The front bearing of a robot's shoulder shaft sits in an aluminium seat that loosens as the motor warms. Something has to clamp its outer ring there.

- Bearing: 68 outside, its face 0.2 proud of the boss around it.
- Boss: 84 outside, with six M3 threads, 8 deep, on a 76 circle.
- Clamp force on the outer ring: 3 kN or more, and nothing on the inner ring.
- A shaft flange of 58 turns inside.
- Room: a bore of 84, and 6.5 from the bearing's face to the next wall, screw heads included.
- Dry surroundings, up to 80 °C.
- 180 needed a year.

A flat ring does this. It is turned and parted from 6061 tube, then drilled, and needs no pilot, because its six screws place it well enough.

The bore is 62. That laps the bearing's outer ring by 3 mm and leaves 2 mm around the turning flange. The outside is 83, 0.5 a side short of the bore around it.

Thickness follows from the room: 3 for the ring and 3 for an M3 head make 6, and 0.5 stays free. The face toward the bearing is plain. Since the bearing stands 0.2 proud, the ring meets it before it meets the boss. The screws pull 5 outside the edge of the bearing's flat face, though, and 3 kN on that lever would dish the ring by some 0.4 at its rim. So the rim comes to rest on the boss, 3.5 outside the screws, and from then on the bearing gets only 3.5 / 8.5, or 41%, of what they add. Counted on that share alone, 3 kN takes 7.3 kN in all, or 1.2 kN from each of the six M3 screws. Tightened to 1 N m, at a torque factor of 0.2, each gives 1.7 kN, and the bearing gets 4.1 kN. The holes are 3.4, and the edges on the free side are broken 0.3.

The model, in CadQuery:

```python
"""Bearing retainer. Clamps the front bearing's outer ring, at z = 0, against its shoulder, so that it can't creep in its warm seat"""

import cadquery as cq

CLEAR = {1.6: 1.8, 3: 3.4, 4: 4.5, 5: 5.5, 6: 6.6, 8: 9}
FLANGE_BOSS_D = 84
RETAINER_T = 3
RETAINER_PCD = 76
FRONT_BEARING = (40, 68, 15)
ABUTMENT = 6  # a shoulder differs from its ring's seat by this

inside, outside = FRONT_BEARING[1] - ABUTMENT, FLANGE_BOSS_D - 1

retainer = (
    cq.Workplane("XY")
    .circle(outside / 2)
    .circle(inside / 2)
    .extrude(RETAINER_T)
    .faces(">Z")
    .edges()
    .chamfer(0.3)
)
retainer = (
    retainer.faces(">Z")
    .workplane(origin=(0, 0, RETAINER_T))
    .polarArray(RETAINER_PCD / 2, 0, 360, 6)
    .hole(CLEAR[3])
)

result = retainer
```
